I need a spur gear for the feeder's drive wheels, two per unit, 600,000 a year. Cost matters more than endless life at full load.

It goes on a steel hub, 10 mm across and knurled, 4.5 mm long, up to a 12 mm collar. One of the pair is driven by a hardened 12-tooth pinion, module 0.5, 20°, shifted by 0.4, at 10.7 mm centres and 2.5 to 1. It drives its twin, whose centre distance varies from 14.9 mm with the feeder shut and empty to 15.75 mm with it open. The teeth must neither bottom nor lose each other.

The driven one takes 46 N on its teeth at peak, and 9 to 18 N in daily use. The air is damp and up to 50 °C.

Thirty teeth of module 0.5 give the ratio and 16 mm over the tips. At 15.75 mm centres the two gears still overlap by 0.25 mm.

At 14.9 mm, a standard root would leave the twin's tips only 0.025 mm. So each root is a rounded gullet, up to 0.12 mm deeper, which also spares the tooth's foot from a sharp corner. Backlash of 0.1 mm allows for swelling.

PA6-GF30 is the strong, cheap choice for moulding. Over the full 4.5 mm the peak is 46 / (4.5 × 0.5 × 0.36) = 57 MPa, fit for short pushes only; daily use stays at 11 to 22 MPa.

The bore is 9.97 mm. So light a press spares the rim, which is under 1.8 mm thick, and the knurl cuts its own splines to carry the torque. A 0.3 mm lead-in starts it on the hub. Three sunk gates fill the rim evenly.

The model, in FreeCAD:

```python
"""Wheel gear. A light fit, which spares the thin rim: the hub's knurl cuts its own splines in the bore."""

from math import acos, cos, degrees, pi, radians, sin, tan
import FreeCAD as App
import Part
from FreeCAD import Vector


def polar(radius, angle):
    return Vector(radius * cos(radians(angle)), radius * sin(radians(angle)), 0)


MODULE, GEAR_TEETH, BACKLASH = 0.5, 30, 0.1
GULLET = 0.12  # the wheel gears' roots are rounded, and so much deeper than standard
HUB_D = 10
GATES, GATE_R, GATE_D, GATE_SINK_D = 3, 6, 0.6, 1.5
LIGHT_PRESS = 0.03
SPUR_W = 4.5


def toothed(module, teeth, backlash, shift=0, gullet=0):
    """Spur gear outline, 20 degree involute, one tooth on +X. A gullet rounds each root, from so far above it to so far below."""
    pitch, alpha = module * teeth / 2, radians(20)
    base, root, tip = pitch * cos(alpha), pitch - (1.25 - shift) * module, pitch + (1 + shift) * module
    thickness = module * (pi / 2 + 2 * shift * tan(alpha)) - backlash

    def flank(radius, side, turn):
        roll = acos(min(1, base / radius))
        half = thickness / (2 * pitch) + tan(alpha) - alpha - tan(roll) + roll
        return polar(radius, turn + side * degrees(half))

    step, foot = 360 / teeth, root + gullet
    middle = (foot + tip) / 2
    arcs = []
    for turn in (k * step for k in range(teeth)):
        arcs += [
            Part.Arc(flank(foot, -1, turn), flank(middle, -1, turn), flank(tip, -1, turn)),
            Part.Arc(flank(tip, -1, turn), polar(tip, turn), flank(tip, 1, turn)),
            Part.Arc(flank(tip, 1, turn), flank(middle, 1, turn), flank(foot, 1, turn)),
            Part.Arc(flank(foot, 1, turn), polar(root - gullet, turn + step / 2), flank(foot, -1, turn + step)),
        ]
    return Part.Wire([arc.toShape() for arc in arcs])


def gear_disc(width, gullet=0):
    """A moulded gear without its bore, with three sunk gates in the face at Z = 0."""
    disc = Part.Face(toothed(MODULE, GEAR_TEETH, BACKLASH, gullet=gullet)).extrude(Vector(0, 0, -width))
    for k in range(GATES):
        foot = polar(GATE_R, k * 360 / GATES) + Vector(0, 0, -0.4)
        sink = Part.makeCone(GATE_SINK_D / 2 - 0.15, GATE_SINK_D / 2, 0.4, foot)
        gate = Part.makeCylinder(GATE_D / 2, 0.4, foot)
        disc = disc.cut(sink.cut(gate))
    return disc


bore = (HUB_D - LIGHT_PRESS) / 2
bore_profile = Part.makePolygon([
    Vector(0, 0, -SPUR_W),
    Vector(bore + 0.3, 0, -SPUR_W),
    Vector(bore, 0, -SPUR_W + 0.3),
    Vector(bore, 0, 0),
    Vector(0, 0, 0),
    Vector(0, 0, -SPUR_W),
])
bore_cutter = Part.Face(bore_profile).revolve(Vector(0, 0, 0), Vector(0, 0, 1), 360)

result = gear_disc(SPUR_W, GULLET).cut(bore_cutter)
Part.show(result)
```
